A differential capacitive sensor reads a carriage that moves ±0.05 mm along y, with stops at ±0.1 mm, and we need its moving half, 150 a year. The fixed half is a bar with an electrode on each side, 4.2 mm thick in all. The electrodes span x -13.3 to 1.7 and z 2.5 to 6.5 mm, about a centre line at y -16.55, and each must face a conducting surface across 0.25 mm at mid travel. The bar is screwed on last, through slots that let it shift 0.5 mm each way along y. The carriage's underside is at z 7.4, with M2 threads at x -12.5 and -5.1, y -21.9; it ends at x -2, and beyond that a fixed frame hangs down to z 7. A fixed cover lies below at z 2. The room is a window from x -18.1 to 2.6 and y -25.5 to -11.2.

Both capacitors need a moving face, so the part is a fork round the bar. Its slot is 4.7 mm wide, which is 4.2 mm of bar and electrodes plus two gaps of 0.25 mm. One cutter finishes both faces in one set-up, so they are parallel to each other. The fork has 0.2 mm of play each way on its screws, so the bar is centred in it on a shim before its own screws are tightened. At the end of travel 0.2 mm is still left, and at the stops 0.15 mm.

The cheeks run from z 2.4 to 6.6 and so cover the electrodes' full height. The front cheek is 6 mm thick to take the two screws, whose heads are sunk. The rear one is 2.5 mm, and a 2.4 mm spine joins them.

The fork reaches past the carriage and under the fixed frame. Only a pad 0.8 mm high, ending at x -2, touches the carriage, and the rest passes 0.4 mm below the frame. The cover is also 0.4 mm away.

It is milled from tempered 42CrMo4 and nickel-plated, which keeps the faces conducting and free of rust.

The part in build123d (millimetres):

```python
"""Sensor target. A fork under the carriage. Its inner faces are the moving plates of two capacitors: one gap opens as the other shuts."""

from build123d import *

CLEAR = {2: 2.4, 2.5: 2.9, 3: 3.4, 4: 4.5}
M2_CBORE = 4.2
RUN_GAP = 0.5  # from the slot's front face back to the pad
FINE_BASE_T = 7
BODY_RELIEF = 0.4
POCKET_R = 1.6
SENSOR_Z = 2.4
SENSOR_SEAT = 4.5
SENSOR_GAP = 0.25
SENSOR_R = 1
ELECTRODE_L = 15
ELECTRODE_T = 0.6
HOLDER_X = -13.3
HOLDER_Y = -16.55
HOLDER_W = 3
ELECTRODE_END = HOLDER_X + ELECTRODE_L
TARGET_X, TARGET_SPINE, TARGET_CHEEKS, TARGET_PAD_X, TARGET_PAD_H = -17.6, 2.4, (6, 2.5), -2, 0.8
TARGET_FACES = [HOLDER_Y + s * (HOLDER_W / 2 + ELECTRODE_T + SENSOR_GAP) for s in (-1, 1)]
TARGET_SCREWS = [(x, TARGET_FACES[0] - TARGET_CHEEKS[0] / 2) for x in (-12.5, -5.1)]
UP = (0, 0, 1)
ON_FLOOR = (Align.CENTER, Align.CENTER, Align.MIN)


def level(spots, z):
    return [(x, y, z) for x, y in spots]


def holes(mouths, into, d, depth, lead_in=0.0):
    """Plain holes from their mouths along a direction, with a chamfer at the mouth."""
    with Locations(*[Plane(origin=p, z_dir=into) for p in mouths]):
        Cylinder(d / 2, depth, align=ON_FLOOR, mode=Mode.SUBTRACT)
        if lead_in:
            Cone(d / 2 + lead_in, d / 2, lead_in, align=ON_FLOOR, mode=Mode.SUBTRACT)


def rooms(boxes, radius, z=0.0):
    """Rectangles (x0, y0, x1, y1) with round corners, as one sketch."""
    with BuildSketch(Plane.XY.offset(z)) as sketch:
        for x0, y0, x1, y1 in boxes:
            with Locations(((x0 + x1) / 2, (y0 + y1) / 2)):
                RectangleRounded(x1 - x0, y1 - y0, radius)
    return sketch.sketch


TARGET_TOP = FINE_BASE_T + BODY_RELIEF
TARGET_BOX = (TARGET_X, TARGET_FACES[0] - TARGET_CHEEKS[0], ELECTRODE_END, TARGET_FACES[1] + TARGET_CHEEKS[1])
TARGET_SLOT = (TARGET_X + TARGET_SPINE, TARGET_FACES[0], ELECTRODE_END + 4, TARGET_FACES[1])
TARGET_PAD = (*TARGET_BOX[:2], TARGET_PAD_X, TARGET_FACES[0] - RUN_GAP)

with BuildPart() as target:
    extrude(rooms([TARGET_BOX], SENSOR_R, SENSOR_Z), TARGET_TOP - TARGET_PAD_H - SENSOR_Z)
    extrude(rooms([TARGET_PAD], SENSOR_R, TARGET_TOP), -TARGET_PAD_H)
    extrude(rooms([TARGET_SLOT], POCKET_R), TARGET_TOP, mode=Mode.SUBTRACT)
    holes(level(TARGET_SCREWS, SENSOR_Z), UP, CLEAR[2], TARGET_TOP - SENSOR_Z)
    holes(level(TARGET_SCREWS, SENSOR_Z), UP, M2_CBORE, SENSOR_SEAT - SENSOR_Z)

result = target.part
```
